Fifty times a year, a robot's head of about 1.5 kg has to be carried from the servo that pans it to the servo that tilts it. The pan servo's output face is the datum: 25 mm across, with a 9 mm bore and four M3 threads on an 18 mm circle, in front, behind and on both sides; the tilt servo is 84 mm wide and 42 mm deep, its axis lies 27 mm ahead and 48 mm up, and its underside, 27 mm up, has M3 threads 37 mm to each side, 15 and 39 mm ahead. Camera and servo leads run through the bore, the foot turns in a 42 mm hole of the chest's shell, and the pan servo gives up to 10 N m.

The post needs a narrow foot and a wide top, offset to the front. I mill both from one block of 6061-T6 and anodise it, so no joint lies between the servos.

The foot is 32 mm across, 5 mm clear of the chest's hole all round, with a 9 mm bore that continues the servo's. The top is an 8 mm plate that spreads from the foot to the tilt servo's four screws. These come from below, with 4.8 mm under their heads.

The tilt servo covers the front one of the pan servo's threads, so no driver reaches it, and I use the other three. Without the front one the load turns about the middle of these three, 3 mm behind the pan axis, 9.5 mm from each side screw and 6 mm from the rear one. At 10 N m each side screw carries 10 × 0.0095 / (2 × 0.0095² + 0.006²) = 440 N, and the rear one 280 N. They are M3 x 25 in wells, which leave 19.8 mm of metal under the heads and 5.2 mm of thread in the servo.

The model, in OpenSCAD:

```openscad
// Neck post.

$fn = 96;

TILT_Y = -27;  // neck tilt axis, from the pan flange
TILT_Z = 48;
SERVO_BORE = 9;
SERVO_OUT_PCD = 18;
TILT_L = 84;
TILT_W = 42;

M3_CLEARANCE = 3.4;
M3_COUNTERBORE = 6.2;

NECK_TOP = TILT_Z - TILT_W / 2;
NECK_GRIP = 25 - 5.2;
TILT_GRIP = 4.8;

eps = 0.01;

function grid(x, y) = [[-x, -y], [x, -y], [x, y], [-x, y]];

// Clearance hole and counterbore, up from the joint face.
module clear(grip, sunk = 120) {
    translate([0, 0, -eps])
        cylinder(d = M3_CLEARANCE, h = grip + 2 * eps);
    translate([0, 0, grip])
        cylinder(d = M3_COUNTERBORE, h = sunk);
}

module flange_outline() {
    hull() {
        for (p = grid(TILT_L / 2 - 5, 13))
            translate([p[0], TILT_Y + p[1]])
                circle(r = 5);
        circle(r = 16);
    }
}

difference() {
    union() {
        cylinder(d = 32, h = NECK_TOP);
        translate([0, 0, NECK_TOP - 8])
            linear_extrude(height = 8)
                flange_outline();
    }

    translate([0, 0, -eps])
        cylinder(d = SERVO_BORE, h = NECK_TOP + 2 * eps);

    // Neck screws
    for (a = [0, 90, 180])
        rotate([0, 0, a])
            translate([SERVO_OUT_PCD / 2, 0, 0])
                clear(NECK_GRIP);

    // Tilt screws
    for (p = grid(TILT_L / 2 - 5, 12))
        translate([p[0], TILT_Y + p[1], NECK_TOP])
            mirror([0, 0, 1])
                clear(TILT_GRIP, sunk = 4);
}
```
